A child sets each pen of a drawing toy by turning this link by hand: it swivels on the frame and carries a pen holder that tilts. Origin on the upright swivel axis, in the middle of the frame's ear; x outward, mm.
- Ear: 3 thick, radius 5, with an M3 hole; its top face is a raised pad of radius 3.8. Beside it the plate is cut away by scallops of radius 7.6, centred 12.6 from the axis at ±83°. Swing at least 60° each way.
- Tilt axis: level, along y, at x 12.5. The holder's tongue is 3 thick, with a radius of 5.8 about that axis.
- Both pivots use M3 × 8 pan-head bolts (head 5.6 × 2.4) and plain nuts (5.5 across flats, 2.4 high).
- Friction must hold 200 N mm at the tilt and 80 N mm at the swivel, under steady vibration.
- Three per toy, so 150,000 a year; moulds may have two side cores.

Two forks at right angles do the job. Flat jaws slide over the ear, and two upright cheeks take the tongue. Each bolt squeezes its fork. With a friction of 0.3 on two faces, the tilt needs 200 / (2 × 0.3 × 4) = 83 N in its bolt and the swivel, whose faces are smaller, about 42 N.

ABS gives enough friction and creeps little for a cheap plastic. The recess floors are 5.2 mm apart at both pivots, so the 8 mm bolt passes its nut by 0.4 mm. All four recesses are hexagonal: the nut cannot turn, and it may go on either side.

Three small ribs in each hole stand 2.7 mm across. The thread cuts into them, which keeps the bolt from shaking out.

The body is 10.6 mm wide at the ear and so swings into the scallops. The mould parts in the middle plane; two side cores form the swivel recesses and the tongue's slot.

The model, in build123d:

```python
"""Arm support."""

import functools
import math
from build123d import *

DRAFT = 1
FINE_DRAFT = 0.6  # jaws, the ear's slot and the recesses
RIB_H = 0.4
RIB_ROOM = 0.1
EDGE_R = 0.4
BOLT_HOLE_D, RECESS_AF = 3.2, 5.75
GRIP = 2.6  # from the middle of a pivot to the floor of each recess; the bolt's full thread passes its nut
DRAG_D, DRAG_COUNT = 2.7, 3  # ribs in the support's holes, which the bolt's thread cuts into: it can't shake out
EAR_R = 5
EAR_T = 3
ARM_HALF_W, ARM_BOSS_D = 5.3, 9.4
JAW_R, JAW_T = 5.4, 1.3
TILT_X, CHEEK_R, CHEEK_IN, CHEEK_OUT = 12.5, 5.6, 1.5, 3
WEB_X = 6.5
HOLDER_H = 11.6
UP = (Align.CENTER, Align.CENTER, Align.MIN)


def lean(height, angle):
    """How far a drafted wall moves in over its height."""
    return height * math.tan(math.radians(angle))


def level(z):
    return Plane.XY.offset(z)


def peg(d, height, angle=FINE_DRAFT, align=UP):
    """A drafted boss or core pin, d across at its root, that stands on z = 0 or hangs from it."""
    root, tip = d / 2, d / 2 - lean(height, angle)
    radii = (root, tip) if align == UP else (tip, root)
    return Solid.make_cone(*radii, height, level(0 if align == UP else -height))


def slab(plane, x0, x1, y0, y1, r=0):
    with BuildSketch(plane) as sketch:
        with Locations(((x0 + x1) / 2, (y0 + y1) / 2)):
            RectangleRounded(x1 - x0, y1 - y0, r) if r else Rectangle(x1 - x0, y1 - y0)
    return sketch.sketch


def outline(plane, points):
    with BuildSketch(plane) as sketch:
        with BuildLine():
            Polyline(*points, close=True)
        make_face()
    return sketch.sketch


def hexagon(plane, across_flats, corner_r=0):
    with BuildSketch(plane) as sketch:
        RegularPolygon(across_flats / 2, 6, major_radius=False, rotation=30)
        if corner_r:
            fillet(sketch.vertices(), corner_r)
    return sketch.sketch


def crush_ribs(plane, tip_d, count, start=0):
    """Pointed ribs round a bore, their tips on a circle tip_d across."""
    with BuildSketch(plane) as ribs:
        with PolarLocations(tip_d / 2, count, start):
            Polygon((0, 0), (RIB_H, -RIB_H), (RIB_H, RIB_H), align=None)
    return ribs.sketch


def nut_recess(plane):
    """The room for a bolt's head or an M3 nut, opening along the plane's normal, and the hole under it."""
    with BuildPart() as recess:
        extrude(hexagon(plane.offset(GRIP), RECESS_AF), ARM_HALF_W - GRIP, taper=-FINE_DRAFT)
        with Locations(plane):
            Cylinder(BOLT_HOLE_D / 2, GRIP, align=UP)
    return recess.part


def arm_boss(height, angle):
    """The boss round a cross bolt, standing on z = 0."""
    with BuildPart() as boss:
        add(peg(ARM_BOSS_D, height, angle))
        fillet(boss.edges().sort_by(Axis.Z)[-1], EDGE_R)
    return boss.part


@functools.cache
def make_support():
    slot, jaw, boss = EAR_T / 2, EAR_T / 2 + JAW_T, ARM_BOSS_D / 2
    with BuildPart() as support:
        # One side: the cheek, the two jaws, and the bosses for the tilt bolt and the swivel bolt
        with BuildSketch(Plane.XZ):
            with BuildLine():
                Polyline((TILT_X, CHEEK_R), (0, ARM_HALF_W - 0.5), (0, 0.5 - ARM_HALF_W), (TILT_X, -CHEEK_R))
                ThreePointArc((TILT_X, -CHEEK_R), (TILT_X + CHEEK_R, 0), (TILT_X, CHEEK_R))
            make_face()
        extrude(amount=CHEEK_OUT, taper=DRAFT)
        extrude(slab(Plane.XZ, -JAW_R, TILT_X, -jaw, jaw), ARM_HALF_W, taper=FINE_DRAFT)
        with Locations(Plane.XZ), Locations((TILT_X, 0)):
            add(arm_boss(ARM_HALF_W, DRAFT))
        with BuildSketch(level(-jaw)):
            Rectangle(3 * JAW_R, 3 * JAW_R, align=(Align.MAX, Align.CENTER))
            Circle(JAW_R, mode=Mode.SUBTRACT)
        extrude(amount=2 * jaw, mode=Mode.SUBTRACT)
        Cylinder(boss, 2 * ARM_HALF_W)
        split(bisect_by=Plane.XZ)
        # Slot for the plate's ear; it runs on between the jaws as a groove in the cheek
        mouth = slot + lean(ARM_HALF_W + 1, FINE_DRAFT)
        with BuildSketch(Plane.YZ.offset(-2 * JAW_R)):
            Polygon((0, -slot), (0, slot), (-ARM_HALF_W - 1, mouth), (-ARM_HALF_W - 1, -mouth), align=None)
        room = extrude(amount=2 * JAW_R + TILT_X, mode=Mode.PRIVATE)
        web = [(EAR_R + 0.25, 0), (EAR_R + 0.4, -CHEEK_OUT), (TILT_X - boss - 0.1, -CHEEK_OUT), (TILT_X - boss, -ARM_HALF_W - 1), (-2 * JAW_R, -ARM_HALF_W - 1), (-2 * JAW_R, 0)]
        add(room & extrude(outline(Plane.XY, web), jaw, both=True, mode=Mode.PRIVATE), mode=Mode.SUBTRACT)
        mirror(about=Plane.XZ)
        # Slot for the holder's tongues, and the four recesses
        extrude(slab(Plane.XY, WEB_X, 2 * TILT_X, -CHEEK_IN, CHEEK_IN), HOLDER_H, both=True, mode=Mode.SUBTRACT)
        for way in (1, -1):
            extrude(slab(level(way * jaw), boss, TILT_X, -CHEEK_IN, CHEEK_IN), CHEEK_R, dir=(0, 0, way), mode=Mode.SUBTRACT)
            for plane in (Plane((0, 0, 0), (0, 1, 0), (0, 0, way)), Plane((TILT_X, 0, 0), (1, 0, 0), (0, way, 0))):
                add(nut_recess(plane), mode=Mode.SUBTRACT)
                extrude(crush_ribs(plane.offset(GRIP), DRAG_D, DRAG_COUNT), CHEEK_IN + RIB_ROOM - GRIP)
    return support.part


result = make_support()
```
